Design the frame that finishes the open top of a small cable box on a robot's rail, so that a removable lid can seal on it through a foam gasket. The box measures 300 x 240 mm outside with 3 mm steel walls on three sides, while the fourth, a 300 mm side, is closed by a plate that stands against the frame's edge; a fitter must reach in from above to connect eight sockets, and the lid is held by M5 screws. Dust and hosing call for IP65, loads are only those of the squeezed foam, and 100 are needed a year.

A 3 mm wall edge is too narrow to seal on and cannot take a screw. This frame gives the gasket a flat land and the lid its threads.

It is steel sheet, 5 mm thick, cut by laser, tapped and welded to the box. Five millimetres gives an M5 thread about six turns, so no loose nuts are needed inside the box.

The outside is the box's own 300 x 240 mm. The land is 18 mm wide, which leaves an opening of 264 x 204 mm for a hand. The threads lie in the middle of the land, 9 mm from the edge, so they clear the 3 mm wall below and leave foam on both sides. But they open into the box, and water that gets under a screw's head could creep down a dry thread past the foam. So the screws go in with medium-strength thread locker, which fills the thread and still lets a hand key undo them. Each time the lid has been off, the threads are brushed clean, and fresh locker must cure before the box is hosed.

Ten screws, at most 111 mm apart, keep the lid pressed down along every side. The opening's corners have an 8 mm radius. The laser would leave its upper and lower edges sharp, where the fitter's hand passes, so both are broken by 0.3 mm before the frame is welded on. That leaves the foam 17.7 mm of flat land. Whether the joint reaches IP65 is to be tested.

The model, in CadQuery:

```python
"""Inlet rim."""

import cadquery as cq

EDGE_BREAK = 0.3  # on cut edges that a hand meets

INLET_BOX = (300, 240, 64)
INLET_RIM = (18, 5)

RIM_OPENING, RIM_MIDDLE = ([size - k * INLET_RIM[0] for size in INLET_BOX[:2]] for k in (2, 1))
RIM_THREADS = 5  # they open into the box: thread locker seals the screws


def make_inlet_rim():
    opening = (
        cq.Workplane("XY")
        .box(*RIM_OPENING, INLET_RIM[1], centered=(True, True, False))
        .edges("|Z")
        .fillet(8)
    )
    rim = (
        cq.Workplane("XY")
        .box(*INLET_BOX[:2], INLET_RIM[1], centered=(True, True, False))
        .edges("|Z")
        .fillet(3)
        .cut(opening)
    )
    x, y = RIM_MIDDLE[0] / 2, RIM_MIDDLE[1] / 2
    rim = (
        rim.faces("|Z")
        .edges(cq.selectors.BoxSelector((-x, -y, -1), (x, y, INLET_RIM[1] + 1)))
        .chamfer(EDGE_BREAK)  # both edges of the opening
    )
    return (
        rim.faces(">Z")
        .workplane(origin=(0, 0, 0))
        .rarray(RIM_MIDDLE[0] / 3, RIM_MIDDLE[1], 4, 2)
        .hole(RIM_THREADS)
        .faces(">Z")
        .workplane(origin=(0, 0, 0))
        .rarray(RIM_MIDDLE[0], 1, 2, 1)
        .hole(RIM_THREADS)
    )


result = make_inlet_rim()
```
